This part sets the spring tension of an overhead balancer while the tool hangs on it. A fitter turns it from below with a 13 mm spanner, and it must stay where he leaves it. Heights are from the axis of the wheel it drives.
- Wheel: 20 teeth, module 1.5, 33 mm across the tips; its axis is 24 mm from this part's axis.
- Housing: a 21.5 mm bore, open at the bottom at -25 and ending at +15.5. An 8 mm hole goes on through the top to +21.5.
- A thrust washer, 8 x 14 x 1 mm, lies against the bore's upper end.
- The wheel carries up to 16.7 N m, which pushes this part upward.
- It goes in from below after the wheel is in place, and must not drop out when the load is off.
- Greased steel on steel, with the lower end in damp air.
- Required: 4,000 a year.

The setting must hold by itself, so the thread has a single start. The wheel's pitch radius is 15 mm, which leaves 9 mm for the worm. Its lead angle is atan(0.75 / 9) = 4.8°, and it holds with friction above about 0.08. Two starts would need 0.17, which greased steel doesn't promise.

The load pushes up with 16.7 N m / 15 mm = 1.1 kN. A shoulder passes it to the washer, at 1,100 N / 104 mm² = 11 N/mm². Above it a 7.9 mm tip turns in the top hole and has a groove for a retaining ring, which only keeps the worm from dropping out.

Below the thread a plain collar of 21.4 mm guides the worm in its bore. It starts 18 mm below the wheel's axis, because the wheel's teeth reach 16.5. The hexagon under it stands outside the housing.

I turn it from C45. Necks of 14 mm, just under the thread's root, let the threading tool run out. The thread is induction-hardened against wear, and the part is blackened.

CAD program (FreeCAD, mm):

```python
"""Worm."""

import math
import FreeCAD as App
import Part
from FreeCAD import Vector

BOX_R = 21.5
BOX_BOTTOM = -25
MODULE = 1.5
WORM_R, WORM_L, WORM_BORE, WORM_TIP_D, WORM_SEAT, WORM_HEX, HEX_L = 9, 22, 21.5, 8, 15.5, 13, 13
WORM_LEAD = math.pi * MODULE


def turned(profile):
    """A solid about z from corners (r, z)."""
    points = [Vector(r, 0, z) for r, z in profile]
    face = Part.Face(Part.makePolygon(points + points[:1]))
    return face.revolve(Vector(0, 0, 0), Vector(0, 0, 1), 360)


CLIP_Z, CLIP_D, CLIP_T, WORM_ROOT_D = BOX_R + 0.1, 6, 0.7, 2 * WORM_R - 2.5 * MODULE  # DIN 6799 6
WORM_STEPS = [(WORM_BORE - 0.1, BOX_BOTTOM - HEX_L, -WORM_L / 2 - 7), (WORM_ROOT_D - 0.25, -WORM_L / 2 - 7, -WORM_L / 2),
              (2 * (WORM_R + MODULE), 3.5 - WORM_L / 2, WORM_L / 2 - 3.5), (WORM_ROOT_D - 0.25, WORM_L / 2, WORM_SEAT - 1), (WORM_TIP_D - 0.1, WORM_SEAT - 1, CLIP_Z + 3)]


def stepped(steps, edge=0.4):
    """The profile of a shaft of steps (diameter, from, to), with both ends chamfered."""
    corners = [(d / 2, z) for d, *ends in steps for z in ends]
    (r0, z0), (r1, z1) = corners[0], corners[-1]
    return [(0, z0), (r0 - edge, z0), (r0, z0 + edge), *corners[1:-1], (r1, z1 - edge), (r1 - edge, z1), (0, z1)]


WORM_GROOVE = WORM_LEAD / 2 - 2.5 * MODULE * math.tan(math.radians(20))  # its width at the root


def ring(bore, d, h):
    return turned([(bore / 2, 0), (d / 2, 0), (d / 2, h), (bore / 2, h)])


root, spread = WORM_ROOT_D / 2, WORM_GROOVE / 2 + 4 * math.tan(math.radians(20))
profile = Part.makePolygon([
    Vector(root, 0, -WORM_GROOVE / 2),
    Vector(root + 4, 0, -spread),
    Vector(root + 4, 0, spread),
    Vector(root, 0, WORM_GROOVE / 2),
    Vector(root, 0, -WORM_GROOVE / 2),
])
helix = Part.Wire(Part.makeLongHelix(WORM_LEAD, 6 * WORM_LEAD, WORM_R, 0).Edges)
groove = helix.makePipeShell([profile], True, True)
if groove.Volume < 0:
    groove.reverse()

worm = turned(stepped(WORM_STEPS)).rotated(Vector(0, 0, 0), Vector(0, 0, 1), 100)
worm = worm.cut(groove.translated(Vector(0, 0, -3 * WORM_LEAD)))
worm = worm.cut(ring(CLIP_D, WORM_TIP_D, CLIP_T + 0.05).translated(Vector(0, 0, CLIP_Z)))

hex_r = WORM_HEX / 2 / math.cos(math.radians(30))
hex_z = BOX_BOTTOM - 1 - HEX_L
hexagon = Part.makePolygon([
    Vector(hex_r * math.cos(math.radians(60 * i)), hex_r * math.sin(math.radians(60 * i)), hex_z)
    for i in range(6)
] + [Vector(hex_r, 0, hex_z)])
around_hex = Part.makeCylinder(WORM_BORE, HEX_L, Vector(0, 0, hex_z))
around_hex = around_hex.cut(Part.Face(hexagon).extrude(Vector(0, 0, HEX_L)))
worm = worm.cut(around_hex)

result = worm
Part.show(result)
```
